A slip clutch in the microscope's focus drive must let go at 1.3 N m. This hub carries it on the pinion shaft.

All distances run from the rear face of the shaft's bearing. The hub bears on the inner ring there, 12.5 mm across. The bearing's housing stands out 2 mm, with a bore of 19 mm and an outside of 29 mm, and must not be touched. The shaft is 7.98 mm thick and ends at 22 mm. A pin of 3 x 14 mm crosses it at 10 mm and transmits the torque.

A brass wheel with a 16 mm bore occupies 6 to 14 mm and slips on the hub. Behind it come a disc spring, 25 x 12.2 mm, which gives 470 N at 1.2 mm height, and two M12 x 1 nuts, each 6 mm thick. The spring's inner edge rubs on the first nut at 6.6 mm radius. Count on greased friction of 0.15.

200 a year, indoors.

The slip torque sets the flange. At 0.15 x 470 N, 1.3 N m needs friction radii that add up to 18.4 mm. The spring's edge gives 6.6 mm, so the flange must give about 11.8 mm. A ring from 16 to 30 mm diameter does that.

The hub is turned from C45. Flange, journal, thread and bore are cut in one chucking, so the friction face runs square to the shaft.

A nose of 11 mm diameter touches only the bearing's inner ring. It is 3 mm long, which keeps the flange 1 mm off the housing. The journal, 15.96 mm thick, is 7 mm long against the wheel's 8 mm, so the spring presses on the wheel and not on the shoulder.

The thread reaches 29 mm, 1.8 mm past the second nut. Its run-out groove is the thinnest section: 470 N / 38 mm² = 12 MPa. The cross hole lies in the journal, where the wheel covers the pin. Blackening protects the steel under its grease.

The model, in CadQuery:

```python
"""Clutch hub. The origin lies in the middle of the wheel, 10 mm behind the bearing's rear face; z points toward the nuts."""

import cadquery as cq

RUNNING_FIT = 0.04
BULKHEAD = 252
WHEEL_Y = 278
GEAR_SHAFT_D = 8
GEAR_BEARING_WIDTH = 7
GEAR_BEARINGS = (0, 9)
GEAR_STACK = GEAR_BEARINGS[1] + GEAR_BEARING_WIDTH
WHEEL_HUB_D = 16
WHEEL_HALF = 4
WHEEL_PIN_D = 3
CLUTCH_FLANGE_D = 30
CLUTCH_THREAD = (12, 1)
CLUTCH_END = 19


def turned(*profile):
    """Revolves a profile of (diameter, z) about z."""
    points = [(diameter / 2, z) for diameter, z in profile]
    return cq.Workplane("XZ").polyline(points).close().revolve(360, (0, 0, 0), (0, 1, 0))


def relief(d, pitch, shoulder, way):
    """The groove in which an outside thread ends at a shoulder; way: along z toward its tip."""
    end = shoulder + way * round(1.6 * pitch, 1)
    root = round(d - 1.4 * pitch, 1)
    return turned((root, shoulder), (d, shoulder), (d, end), (root, end))


nose, journal, (d, pitch) = BULKHEAD + GEAR_STACK - WHEEL_Y, WHEEL_HUB_D - RUNNING_FIT, CLUTCH_THREAD
back, shoulder = -WHEEL_HALF - 3, WHEEL_HALF - 1
flange = [(11, nose), (11, back), (CLUTCH_FLANGE_D, back), (CLUTCH_FLANGE_D, -WHEEL_HALF)]

# the wheel covers its cross pin
cross_pin = cq.Workplane("YZ").circle(WHEEL_PIN_D / 2).extrude(WHEEL_HUB_D / 2 + 1, both=True)

hub = (
    turned(
        (GEAR_SHAFT_D, nose),
        *flange,
        (journal, -WHEEL_HALF),
        (journal, shoulder),
        (d, shoulder),
        (d, CLUTCH_END - 0.7),
        (d - 1.4, CLUTCH_END),
        (GEAR_SHAFT_D, CLUTCH_END),
    )
    .cut(relief(d, pitch, shoulder, 1))
    .cut(cross_pin)
)

result = hub
```
